Four of these fingers, spaced evenly, lift a pallet by its round collar. The collar is 105 mm across and 12 mm thick, on a 75 mm neck with 25 mm free below. Each finger swings on a 6 mm shoulder screw, 33 mm from the claw's axis, in a slot 15.4 mm wide. A hardened groove, 10.3 mm wide, moves up and down by 4 mm either side of pivot height and drives the finger 18 mm inside its pivot; up means closed. It pushes with 850 N, at times 1,275 N.

The collar's underside should hang 120 to 130 mm below the pivots. The load is 50 kg, lifted at 2.5 m/s², and two fingers may have to carry it alone. 200 a year.

Hooks hold the collar by shape, so the load doesn't depend on friction. Each finger is an elbow lever, 15 mm thick: a short arm to the groove and a long one reaching 128 mm down to the hook.

The hook's shelf slopes by 9.5° at mid-stroke. Raising the groove 3 mm turns the finger by just that angle, so the shelf lies level about 124 mm below the pivot and reaches 9 mm under the collar. The shelf stays outside the pivot, so the weight pulls the finger further shut. Fully open, the hooks clear the collar by more than 30 mm all round.

The short arm ends in a 10 mm round nose that rolls and slides in the groove, so it is hardened. Its 7 mm neck sees about 1,275 × 7.6 / 122.5 = 79 MPa. Tempered 42CrMo4 suits both nose and hook. The blank is laser-cut, milled to its outline and reamed to 6.05 mm.

CAD program (build123d, mm):

```python
"""Finger."""

from functools import cache
from build123d import *

FINGER_T, LEVER, BALL_D, NECK_W, NECK_FILLET, BOSS_D, FINGER_R, FINGER_BORE = 15, 18, 10, 7, 3.5, 18, 2.5, 6.05
FINGER_OUTLINE = [(-5, -5), (36, -38), (40, -80), (31, -88), (31, -94), (42, -100), (43, -119), (31, -121), (31, -128), (54, -128), (60, -118), (50, -30), (3, 7)]


@cache
def finger_outline():
    with BuildSketch() as outline:
        Polygon(*FINGER_OUTLINE, align=None)
        fillet(outline.vertices().filter_by(lambda v: v.X > BOSS_D), FINGER_R)
        Circle(BOSS_D / 2)
        Rectangle(LEVER, NECK_W, align=(Align.MAX, Align.CENTER))
        with Locations((-LEVER, 0)):
            Circle(BALL_D / 2)
        fillet(outline.vertices().filter_by(lambda v: v.X < 0 and abs(abs(v.Y) - NECK_W / 2) < 1e-3), NECK_FILLET)
    return outline.sketch


@cache
def make_finger():
    with BuildPart() as finger:
        extrude(finger_outline(), amount=FINGER_T)
        Hole(FINGER_BORE / 2)
    return finger.part


result = make_finger()
```
